A toy's drive motor stands upright over its rear axle, and its torque must turn a corner and be doubled.

- The gear sits on the motor's cross axle, 4.7 mm across with 1.8 mm arms, which ends 12.1 mm above the point where both axes meet.
- It drives a 28-tooth, module 1 bevel crown of nylon (PA6) at a right angle. The crown's teeth are full depth, with a 20 degree pressure angle.
- Under it turns a cage of 22.4 mm diameter, centred on the meeting point.
- A bush on the axle begins 16.1 mm above that point and takes the thrust.
- Torque: 0.15 N m at stall, 320 rpm free. It runs dry.
- The builder pushes it on by hand. 20,000 a year.

Doubling the torque against 28 teeth gives 14 teeth. The gear must live between the cage, 11.2 mm from the meeting point, and the bush at 16.1 mm. Its teeth therefore run from 11.6 to 15.6 mm, with 0.4 mm and 0.5 mm to spare.

Thrust pushes the gear back until that play is used up. Full-depth teeth, 1 mm above and 1.25 mm below the pitch line, stay in mesh when it does.

At stall the teeth carry 150/6.5 = 23 N over about 3.3 mm of shared face, roughly 26 MPa at the root. Acetal bears that, and it runs dry against nylon with little wear.

It is injection moulded and parted at its back, where four gates stand round the bore, away from the teeth. The cross hole grips two tips of the axle by 0.06 mm, so it slides on by hand.

The model, in CadQuery:

```python
"""Pinion."""

import math
import cadquery as cq

PITCH = 8
SEAM = 0.1  # play across the two tips of the axle that are not gripped; also added to the radius of the tip circle
DRAFT = 0.6  # degrees
CORE_DRAFT = 1  # degrees, on round cores
HOLE = 4.9
LAND = 5
RUNNING = 0.2
AXLE, ARM = HOLE - RUNNING, 1.8
CROSS_GRIP, KEY_PLAY = 0.06, 0.02  # a cross hole is that much tight on two tips of the axle, and that much loose on its flanks
PRESSURE = 20
THINNING = 0.15
BEVEL_ADDENDUM, BEVEL_DEDENDUM = 1, 1.25  # full depth, so that bevel gears stay in mesh when their thrust takes up the play
PINION_TEETH = 14
CROWN_TEETH = 28
PINION_TOE, PINION_BACK = 11.6, 15.6  # from the apex


def lean(high, angle=DRAFT):
    return high * math.tan(math.radians(angle))


def cross_hole(long=PITCH):
    """Its middle grips two opposite tips of the axle and is clear of the other two, so that a bush springs oval and slides at 9 N."""
    arm, flare = ARM + KEY_PLAY, (long - LAND) / 2

    def bar(across):
        core = cq.Solid.makeCone(across / 2, across / 2 + lean(flare, CORE_DRAFT), flare, pnt=cq.Vector(0, 0, LAND / 2))
        mouth = (
            cq.Workplane("XY", origin=(0, 0, LAND / 2))
            .rect(2 * across, arm)
            .extrude(flare, taper=-DRAFT)
            .intersect(cq.Workplane(obj=core))
        )
        land = (
            cq.Workplane("XY")
            .rect(2 * across, arm)
            .extrude(LAND / 2, both=True)
            .intersect(cq.Workplane("XY").circle(across / 2).extrude(LAND / 2, both=True))
        )
        return land.union(mouth).union(mouth.mirror("XY"))

    return bar(AXLE - CROSS_GRIP).union(bar(AXLE + SEAM).rotate((0, 0, 0), (0, 0, 1), 90))


def toothed(teeth, cone, height):
    """The section of a bevel gear, height from its apex: an involute outline with a tooth on +x."""
    spread = math.cos(cone)
    pitch = teeth / 2 / spread
    base, root, tip = pitch * math.cos(math.radians(PRESSURE)), pitch - BEVEL_DEDENDUM, pitch + BEVEL_ADDENDUM
    middle = (base + tip) / 2

    def involute(r):
        angle = math.acos(min(base / r, 1))
        return math.tan(angle) - angle

    def point(r, tooth, side):
        turn = 2 * math.pi * tooth / teeth + side * ((math.pi / 2 - THINNING) / (2 * pitch) + involute(pitch) - involute(r)) / spread
        radius = height * math.tan(cone + math.atan((r - pitch) * math.sin(cone) / (teeth / 2)))
        return (radius * math.cos(turn), radius * math.sin(turn))

    outline = cq.Workplane("XY", origin=(0, 0, height)).moveTo(*point(base, 0, -1))
    for k in range(teeth):
        outline = (
            outline.threePointArc(point(middle, k, -1), point(tip, k, -1))
            .lineTo(*point(tip, k, 1))
            .threePointArc(point(middle, k, 1), point(base, k, 1))
            .lineTo(*point(root, k, 1))
            .lineTo(*point(root, k + 1, -1))
        )
        if k < teeth - 1:
            outline = outline.lineTo(*point(base, k + 1, -1))
    return outline.close()


def bevel_teeth(teeth, mate, toe, back):
    """A bevel gear's toothed cone between two heights above its apex at the origin, cut to its tip circle."""
    cone = math.atan2(teeth, mate)
    blank = cq.Solid.makeLoft([toothed(teeth, cone, h).val() for h in (toe, back)], True)
    tips = cq.Workplane("XY").circle(teeth / 2 + BEVEL_ADDENDUM * math.cos(cone) + SEAM).extrude(back)
    return cq.Workplane(obj=blank).intersect(tips)


def bevel_gear(teeth, mate, toe, back):
    return bevel_teeth(teeth, mate, toe, back).cut(cross_hole(2 * PITCH).translate((0, 0, back)))


result = bevel_gear(PINION_TEETH, CROWN_TEETH, PINION_TOE, PINION_BACK)
```
